Two of these close the ends of an extruded rail and carry its lead screw; 3,000 a year, with the same part wanted at both ends. From the screw's axis, four M5 screws pass into the rail at ±36.5 mm across and ±9 mm in height. One end holds a pair of 8 × 22 × 7 mm thrust bearings under a keeper plate with M3 screws at ±16 mm, and sees 840 N in either direction. The other holds a single bearing of that size, which must float. A chassis plate lies 16 mm below the axis with M5 screws at ±27 mm. A limit switch sits 14.5 mm above the axis, on two M2 screws 9.5 mm apart. The carriage stops at two buffers, 10 mm across and 5 mm high, stuck to the block's rail face at ±16 mm; the switch's screws must then lie 15.7 mm behind the carriage's end. At the floating end, sliding tubes have flats 43.5 mm from the axis and full-diameter ends at 42 mm that must strike the block. A cover there leaves 21 mm of depth.

I mill it from 6061-T6, because bearing seat and the holes for the rail's screws must agree and can be cut in one set-up. It is 86 × 30.5 × 18 mm. The half width of 43 mm passes the tubes' flats with 0.5 mm to spare and catches their full ends by 1 mm, so the block is also the travel stop.

The 22 mm seat is 14.1 mm deep. Two 7 mm bearings fit with 0.1 mm of end play, against a shoulder round an 18 mm hole. In the other block the single bearing stands about 3 mm off the shoulder and 4 mm inside the open face, so it can float both ways.

Thrust away from the rail goes into the keeper's two screws, 420 N each, in M3 threads 8 mm deep. The chassis threads are M5, 11 mm deep, in the middle of the thickness. The switch's M2 holes are centred on x = -21.2 mm, beside the bearing seat and clear of it.

The part in CadQuery (millimetres):

```python
"""Bearing block. A bearing block: y = 0 is the face against the rail, z = 0 the screw's axis."""

import cadquery as cq

SCREW_Z = 30
PORT_X = 36.5
PORT_DZ = 9
BEARING_D = 22
BEARING_W = 7
BLOCK_HALF, BLOCK_T, BLOCK_Z, BLOCK_BOLT_X, BLOCK_THREAD = 43, 18, (14, 44.5), 27, 11
BEARING_SEAT = 2 * BEARING_W + 0.1  # the retainer seats on the block and leaves the outer rings 0.1 of end play
RETAINER_X = 16
RETAINER_THREAD = 8
BUFFER_H = 5
LIMIT_X = -21.2
LIMIT_PITCH = 9.5
LIMIT_PRESSED = 15.7
LIMIT_THREAD = 4.4
COARSE = {2: 0.4, 2.5: 0.45, 3: 0.5, 4: 0.7, 5: 0.8, 6: 1}  # ISO metric pitches


def tapped(d, depth):
    """A blind thread down from z = 0, with the tap drill's hole beyond it."""
    core, deep = (d - COARSE[d]) / 2, depth + 2 * COARSE[d]
    profile = [(0, 0), (d / 2, 0), (d / 2, -depth), (core, -depth), (core, -deep), (0, -deep - 0.6 * core)]
    return cq.Workplane("XZ").polyline(profile).close().revolve(360, (0, 0, 0), (0, 1, 0)).val()


LIMIT_Y = BUFFER_H + 0.1 - LIMIT_PRESSED
LIMIT_HOLES = [(LIMIT_X + step * LIMIT_PITCH / 2, LIMIT_Y) for step in (-1, 1)]

low, high = (z - SCREW_Z for z in BLOCK_Z)
front = cq.Workplane("XZ", origin=(0, -BLOCK_T, 0))
bottom = cq.Workplane(cq.Plane(origin=(0, -BLOCK_T / 2, low), xDir=(1, 0, 0), normal=(0, 0, -1)))
top = cq.Workplane("XY", origin=(0, 0, high))

retainer_hole = tapped(3, RETAINER_THREAD)
bolt_hole = tapped(5, BLOCK_THREAD)
limit_hole = tapped(2, LIMIT_THREAD)

block = (
    cq.Workplane("XY", origin=(0, -BLOCK_T, low))
    .box(2 * BLOCK_HALF, BLOCK_T, high - low, centered=(True, False, False))
    # the bearings' seat, with its lead-in
    .copyWorkplane(front)
    .pushPoints([(0, 0)])
    .cboreHole(BEARING_D - 4, BEARING_D, BEARING_SEAT)
    .faces("<Y")
    .edges("%CIRCLE")
    .chamfer(0.4)
    # the ports and the retainer's threads
    .copyWorkplane(front)
    .rarray(2 * PORT_X, 2 * PORT_DZ, 2, 2)
    .hole(5.5)
    .copyWorkplane(front)
    .rarray(2 * RETAINER_X, 1, 2, 1)
    .cutEach(lambda loc: retainer_hole.moved(loc), useLocalCoords=True)
    # the block's bolts, from below
    .copyWorkplane(bottom)
    .rarray(2 * BLOCK_BOLT_X, 1, 2, 1)
    .cutEach(lambda loc: bolt_hole.moved(loc), useLocalCoords=True)
    # the limit switch's screws, from above
    .copyWorkplane(top)
    .pushPoints(LIMIT_HOLES)
    .cutEach(lambda loc: limit_hole.moved(loc), useLocalCoords=True)
)

result = block
```
